This swinging lock keeps 25 film frames in a cassette. Datum: its upright pivot axis, and the table.

Above, it turns in a 3.7 mm bore going 10.7 mm down from a step at height 180. Below, it turns on a 3 mm post and drops into detents 7.2 mm wide, floor at 2.6, reaching 4.5 mm beyond the axis. Along the arm this floor ends at most 12 mm from the axis, or 15.5 mm at one edge; past that the arm has free room down to the table. A 5.5 mm spring round the post presses it down from height 4. It is lifted 2.2 mm to swing.

The frame rims, 148 mm in radius, are centred 180.4 mm from the axis, at heights 12.5 to 168.5; closed, stand just clear of them. Parked, it lies in a wall groove 10 wide and 4 deep, centred 27.5 mm behind the axis, up to height 189.

Tipped, the frames press on it with 76 N. It must not touch the table. Wet cleaning; 2,000 a year.

One bent wire can be pivot, arms and bar together. I use 3.5 mm 301 spring stainless, which fits the 3.7 mm bore. The upright leg is 184 mm long between the arms: 76 × 184 / 8 / 4.21 gives 415 MPa, within what spring-hard wire bears.

The arms put the leg 30 mm from the axis, about 0.6 mm off the rims when closed. The hook reaches 10 mm into its bore, so 7.8 mm remains when lifted.

The lower end is coined to 6.9 × 1.4 mm and pierced 3.2 mm for the post. The flat fits the detent and gives the spring a seat at height 4. The round part of the lower arm passes 0.5 mm above the table.

Three bends of 7 mm centreline radius, all in one plane, keep the bending simple.

The part in CadQuery (millimetres):

```python
"""Lock wire. The eye below and the hook above lie on the z axis, the arms point along x."""

import cadquery as cq

LOCK_ARM = 30
UPPER_ARM_Z = 186
WIRE_D, WIRE_R = 3.5, 7  # a size up from 3, so that a full load cannot bow the hook out of its bore
LOWER_ARM_Z, LOCK_LIFT, WIRE_CHAMFER = 2.25, 2.2, 0.2
HOOK_L = 9
FLAT_L, FLAT_W, FLAT_T, FLAT_BLEND = 19, 6.9, 1.4, 4.2  # the lower end is coined
EYE_D, FLAT_TAIL = 3.2, 3.5
SPRING_Z = LOWER_ARM_Z + WIRE_D / 2
NOSE_Z = SPRING_Z + LOCK_LIFT
DETENT_Z = SPRING_Z - FLAT_T

flat_end = FLAT_L - FLAT_TAIL
path = (
    cq.Workplane("XZ")
    .moveTo(flat_end + FLAT_BLEND, LOWER_ARM_Z)
    .lineTo(LOCK_ARM - WIRE_R, LOWER_ARM_Z)
    .tangentArcPoint((LOCK_ARM, LOWER_ARM_Z + WIRE_R), relative=False)
    .lineTo(LOCK_ARM, UPPER_ARM_Z - WIRE_R)
    .tangentArcPoint((LOCK_ARM - WIRE_R, UPPER_ARM_Z), relative=False)
    .lineTo(WIRE_R, UPPER_ARM_Z)
    .tangentArcPoint((0, UPPER_ARM_Z - WIRE_R), relative=False)
    .lineTo(0, UPPER_ARM_Z - WIRE_R - HOOK_L)
)
wire = (
    cq.Workplane("YZ", origin=(flat_end + FLAT_BLEND, 0, 0))
    .moveTo(0, LOWER_ARM_Z)
    .circle(WIRE_D / 2)
    .sweep(path)
    .faces("|Z")
    .edges()
    .chamfer(WIRE_CHAMFER)
)

flat = (
    cq.Workplane("YZ", origin=(flat_end, 0, 0))
    .moveTo(0, DETENT_Z + FLAT_T / 2)
    .rect(FLAT_W, FLAT_T)
    .extrude(-FLAT_L)
)
blend = (
    cq.Workplane("YZ", origin=(flat_end, 0, 0))
    .moveTo(0, DETENT_Z + FLAT_T / 2)
    .rect(FLAT_W, FLAT_T)
    .workplane(offset=FLAT_BLEND)
    .moveTo(0, LOWER_ARM_Z)
    .circle(WIRE_D / 2)
    .loft()
)
eye = cq.Workplane("XY").circle(EYE_D / 2).extrude(NOSE_Z)

result = wire.union(blend).union(flat).cut(eye)
```
